The last planet carrier in our gear hub needs something to run on at its left end, and something to stop the gear stack from drifting left along the axle.

Take the axle's shoulder as zero and measure to the left. The axle is 12 mm across there, with a flat along one side. A circlip's face is at 4.5 mm and takes the end load. The carrier's plate has a 32 mm bore; its left face is at 2.8 mm, and the plate runs on past the shoulder. The shell turns round all this, with a pocket 36 mm across whose floor is at 4.8 mm. Round the pocket, the shell's aluminium face stands at 3 mm, opposite the carrier's plate, which is 50.9 mm across.

The carrier turns at up to 1.7 times sprocket speed, in oil. The planets centre themselves between their gears, so the radial load is small. 60,000 pieces a year, please.

One flanged bush does both jobs, with a small cut in the shell that I ask for below. Its journal is 31.8 mm across, with 0.2 mm of play in the carrier, and covers 2.7 mm of the plate's bore. Its 35 mm flange overlaps the plate by 1.5 mm all round and stays 0.5 mm clear of the wall of the shell's pocket.

The lengths follow from the end float. The flange is 1.5 mm thick, which leaves 0.2 mm beside the carrier. The whole ring is 4.4 mm long, 0.1 mm less than the space between circlip and shoulder, so it can never be clamped.

The flange has to meet the carrier before the shell does. Its face is at 3 mm, and with the shell's at 3 mm too, a small error in either would let the plate rub on the aluminium first. I therefore ask the shell's designer to turn that face back by 0.3 mm, to 3.3 mm, out to 58.4 mm across, so that the flange stands 0.3 mm proud of it. That takes in the seat of the steel ratchet round the carrier's plate, so I ask the ratchet's designer to make it 0.3 mm wider, 6.7 mm, to reach the new face. A recess as wide as the plate alone won't do: the carrier's pawls could drift into it sideways and catch on its edge, and then not rise into the ratchet. Nor will a flange 0.3 mm thicker, as the carrier has only 0.2 mm beside it and would jam.

The bore is 12.2 mm, loose on the axle. The ring may therefore turn with the carrier or stand still, and either surface can do the sliding.

The shape has two levels and a plain hole, all open in one direction. I press it in sintered steel and harden it, since it rubs on hardened parts.

The model, in CadQuery:

```python
"""Guide ring.

z = 0 is the flange's face on the circlip, 4.5 mm left of the axle's shoulder; z points right, toward the shoulder.
The constants that end in _Z count from the hub's left locknut instead; the shoulder is at 32.2 there.
"""

import cadquery as cq

FLOAT = 0.2  # end float between pieces that turn against each other
RUN = 0.2  # play on the diameter of a sintered journal
SMALL_W, LARGE_W = 7, 6  # widths of a planet's steps
PLANET_W = SMALL_W + LARGE_W
PAWL_PLATE = 6.2
DRUM_FLOOR = 3.2
WEB = 3.6
POST_L = PLANET_W + 2 * FLOAT
CAGE_BORE = 32
CAGE3_Z = 29.4
DRUM_Z = CAGE3_Z + PAWL_PLATE + POST_L
CAGE2_Z = DRUM_Z + DRUM_FLOOR + FLOAT
CAGE1_Z = CAGE2_Z + PAWL_PLATE + POST_L
PLANET1_Z = CAGE1_Z + WEB + FLOAT
SUN_PAWL_W = 8.6
ARM_W = 3
SKIRT_L = ARM_W + FLOAT
PAD_L = 2.6
SUN1_Z = PLANET1_Z + LARGE_W + FLOAT
STATION = SKIRT_L + PAD_L + SUN_PAWL_W + FLOAT
SUN_BEARING_Z = [SUN1_Z - FLOAT - SKIRT_L - PAD_L - k * STATION for k in range(4)]
SEAT_D = 12
GUIDE_FLANGE_D, GUIDE_FLANGE_T = 35, 1.5
GUIDE_Z = CAGE3_Z - FLOAT - GUIDE_FLANGE_T
BODY_Z = SUN_BEARING_Z[-1]

ring = (
    cq.Workplane("XY")
    .circle(GUIDE_FLANGE_D / 2)
    .extrude(GUIDE_FLANGE_T)
    .faces(">Z")
    .workplane()
    .circle((CAGE_BORE - RUN) / 2)
    .extrude(BODY_Z - FLOAT / 2 - GUIDE_Z - GUIDE_FLANGE_T)
    .faces(">Z")
    .workplane()
    .hole(SEAT_D + RUN)
)

result = ring
```
